On the rear end of a cabinet's cam lock sits a small arm that turns half a turn with the key and raises a sliding bar by 14 mm. The lock's plug ends in a 7 mm square, 2.8 mm long and with its corners rounded to 1.5 mm radius, with an M4 screw and a 9 mm washer to hold the arm. The arm carries a riveted pin, 6 mm in diameter with a 3.5 mm tail, which pushes up under the bar's head. At rest that head's underside is 1 mm below the lock's axis, and the pin must then hang clear below it. The cabinet's top sheet is 19.2 mm above the axis. Someone who forces the key against a blocked bar puts about 1 Nm on the arm. One per cabinet, 20,000 a year, indoors.

The lift fixes the radius. At the top the pin's upper side must stand 13 mm above the axis to raise the head by 14. With a pin of 3 mm radius that puts its centre at 10 mm. At the bottom the pin's top is 7 mm below the axis, 6 mm clear of the head.

The arm is a flat plate 3 mm thick: a hub of 10 mm radius round the square, tapering to an eye of 7 mm radius round the pin. Its tip sweeps 17 mm, 2.2 clear of the top sheet. The square hole is 7.2 mm with rounded corners, and the pin's hole 3.7 mm. About 4.5 mm of metal stays between them, one and a half thicknesses, so both can be pierced cleanly in one stroke. The plate is 0.2 mm thicker than the square is long, so the screw clamps the arm and not the plug.

Mild steel S235 is enough for 100 N at the pin. It is stamped, tumbled and zinc plated.

CAD program (OpenSCAD, mm):

```openscad
// Crank.

$fn = 96;

BAR_T = 3;
PLAY = 0.2;
SQUARE = 7;
CRANK_R = 10;
CRANK_HUB = 10;
CRANK_EYE = 7;
TAIL_D = 3.5;

module square_hole() {
    corner_r = BAR_T / 2;
    offset(r = corner_r)
        square(SQUARE + PLAY - 2 * corner_r, center = true);
}

module crank() {
    linear_extrude(height = BAR_T)
        difference() {
            hull() {
                circle(r = CRANK_HUB);
                translate([0, CRANK_R]) circle(r = CRANK_EYE);
            }
            translate([0, CRANK_R]) circle(d = TAIL_D + PLAY);
            square_hole();
        }
}

crank();
```
